A mains circuit board hangs upside down under the earthed metal ceiling of an instrument, with its solder side up and 7.5 mm from the metal. Nothing loose or too long on that side may ever touch the ceiling. This part makes sure of it.

From the board's centre:

- The board measures 60 × 144.
- Four cast bosses hold it at (±25, ±67). Each is 6.8 across where it leaves the ceiling.
- Two mounting screws with 8 mm heads sit in deep holes in the ceiling at (−12, −48) and (−12, 64). A driver must still reach them with this part in place.
- A triac is screwed to a cast land on the ceiling, just past the board's end. The land is 8 wide and starts at (−2, 72.5), 0.5 mm beyond the board's edge. It is bare metal and reaches down past the board's solder side. The triac's three live pins, 1 mm thick, are soldered at (−7, 66.5), (−2, 66.5) and (3, 66.5).

The ceiling may reach 70 °C. The part is fitted from below before the board and has to stay up by itself. There is no mechanical load. We use 20,000 a year.

The job is to keep a stray strand or a long solder pin from bridging 7.5 mm to earthed metal. A sheet of polyester film 0.5 mm thick does it wherever it covers the board: it insulates mains voltage, stands 70 °C and leaves 7 mm of air above the board. With an adhesive back it stays on the ceiling while the board goes in. The flat outline is cut in one stroke on a steel-rule die.

The sheet has the board's own outline, 60 × 144, so it covers the solder side except at the corners and the two driver holes. Each corner is notched 10 × 10 round its boss, which leaves 1.6 mm of play. An open notch slips past the boss more easily than a closed hole would. Corners are rounded to R2, so the film doesn't start to tear there.

Two holes of 9.5 mm pass the 8 mm screw heads and the driver. That leaves 0.75 mm round a head, so the sheet is lined up by these holes and not by the notches. Its end must also stay off the triac's land, only 0.5 mm away.

The sheet alone doesn't keep every strand off the metal. The two holes and the four notches are open, and a live triac pin stands only 0.3 mm from the edge of one hole. The triac's land is bare too, 6 mm from the middle pin. So before the board goes in, each hole is covered with a 15 mm disc of polyester tape. The disc laps 2.75 mm onto the sheet all round, which takes it past the 1 mm pin. It peels off when a driver has to pass, with the board already out; a new disc goes on afterwards. A strip of the same tape, 8 × 25, goes round the land's near end before the board too. It runs from the ceiling to 0.5 mm below the level of the solder side, and stays off the face that the triac sits on. The notches stay open for the bosses, so the board's designer is asked to put no live joint under them or within 5 mm of them.

CAD program (CadQuery, mm):

```python
"""Insulator. The board's centre lies at (-63, -8); the face at z = 0.5 sticks to the ceiling."""

import cadquery as cq

POSTS = [(x, y) for x in (-75, 75) for y in (-56, 56)]
INSULATOR_T = 0.5
POWER_BOX = (-93, -80, -33, 64)


def insulator_outline():
    """The power board's outline, notched round the four bosses."""
    (x0, y0, x1, y1), n = POWER_BOX, 10
    return [(x0 + n, y0), (x1 - n, y0), (x1 - n, y0 + n), (x1, y0 + n), (x1, y1 - n), (x1 - n, y1 - n), (x1 - n, y1), (x0 + n, y1), (x0 + n, y1 - n), (x0, y1 - n), (x0, y0 + n), (x0 + n, y0 + n)]


POST_ACCESS = 9.5  # for the two mounting screws, at POSTS[:2], and their driver; 15 mm tape discs cover the holes before the board goes in

result = (
    cq.Workplane("XY")
    .polyline(insulator_outline())
    .close()
    .extrude(INSULATOR_T)
    .edges("|Z")
    .fillet(2)
    .faces(">Z")
    .workplane(origin=(0, 0, 0))
    .pushPoints(POSTS[:2])
    .hole(POST_ACCESS)
)
```
